This is the air inlet screen in the back of a mower's engine cowl. The cooler's air comes in through it, and the air is full of chaff and seeds. The screen should stop anything wider than 4 mm, pass as much air as it can, and survive being brushed clean every day in the wet.

The window is 400 wide and 180 high with 14 mm corners; its centre is the datum. The cowl's skin is 2 mm steel, flat for at least 20 mm all round the window, and the screen lies against its inside. The skin has six 4.2 mm rivet holes: at 0 and 170 to each side, 100 above and 100 below the centre. We need 150 a year.

Daily brushing would soon take the coating off a mild steel screen, so this is 1 mm stainless 304, laser-cut in one go with its outline and holes. That needs no tool at 150 a year.

The openings are upright slots, 4 × 14 mm, at a pitch of 7 across and 17 up. The 4 mm width sets what gets through; the length gives air. There are 570 of them, which makes 31,900 mm² or 44% of the window. Bars 3 mm wide are left between them.

A plain margin reaches 17 beyond the window all round, so the panel is 434 × 214 and stays on the skin's flat. The rivet holes lie 10 outside the window's edge and 7 inside the panel's, in solid metal, clear of the slots.

The model, in FreeCAD:

```python
"""Rear mesh. x runs across and y up from the ground, so the window's centre, the datum, lies at (0, 838)."""

import FreeCAD as App
import Part
from FreeCAD import Vector

Z = Vector(0, 0, 1)
MESH_T = 1
MESH_SLOT = (4, 14)
MESH_PITCH = (7, 17)
MESH_BORDER = 17
REAR_WINDOW = [(-200, 748, 14), (200, 748, 14), (200, 928, 14), (-200, 928, 14)]
REAR_RIVETS = [(y, z) for y in (-170, 0, 170) for z in (738, 938)]


def rounded_rectangle(x0, y0, x1, y1, r):
    """A closed wire around the rectangle, its corners rounded by r."""
    centres = [(x0 + r, y0 + r), (x1 - r, y0 + r), (x1 - r, y1 - r), (x0 + r, y1 - r)]
    arcs = []
    for (x, y), start in zip(centres, (180, 270, 0, 90)):
        arcs.append(Part.makeCircle(r, Vector(x, y, 0), Z, start, start + 90))
    edges = []
    for arc, following in zip(arcs, arcs[1:] + arcs[:1]):
        edges += [arc, Part.makeLine(arc.Vertexes[-1].Point, following.Vertexes[0].Point)]
    return Part.Wire(edges)


x0, y0, radius = REAR_WINDOW[0]
x1, y1, _ = REAR_WINDOW[2]
outline = rounded_rectangle(x0 - MESH_BORDER, y0 - MESH_BORDER, x1 + MESH_BORDER, y1 + MESH_BORDER, radius + MESH_BORDER)

w, h = MESH_SLOT
middle = Vector((x0 + x1) / 2, (y0 + y1) / 2, 0)
counts = (int((x1 - x0) / MESH_PITCH[0]), int((y1 - y0) / MESH_PITCH[1]))
spots = [middle + Vector((i - (counts[0] - 1) / 2) * MESH_PITCH[0], (j - (counts[1] - 1) / 2) * MESH_PITCH[1], 0) for i in range(counts[0]) for j in range(counts[1])]
slots = [Part.makePolygon([p + Vector(u * w / 2, v * h / 2, 0) for u, v in ((-1, -1), (-1, 1), (1, 1), (1, -1), (-1, -1))]) for p in spots]
rivets = [Part.Wire(Part.makeCircle(2.1, Vector(x, y, 0))) for x, y in REAR_RIVETS]

panel = Part.makeFace([outline] + slots + rivets, "Part::FaceMakerBullseye")

result = panel.extrude(Z * MESH_T)
Part.show(result)
```
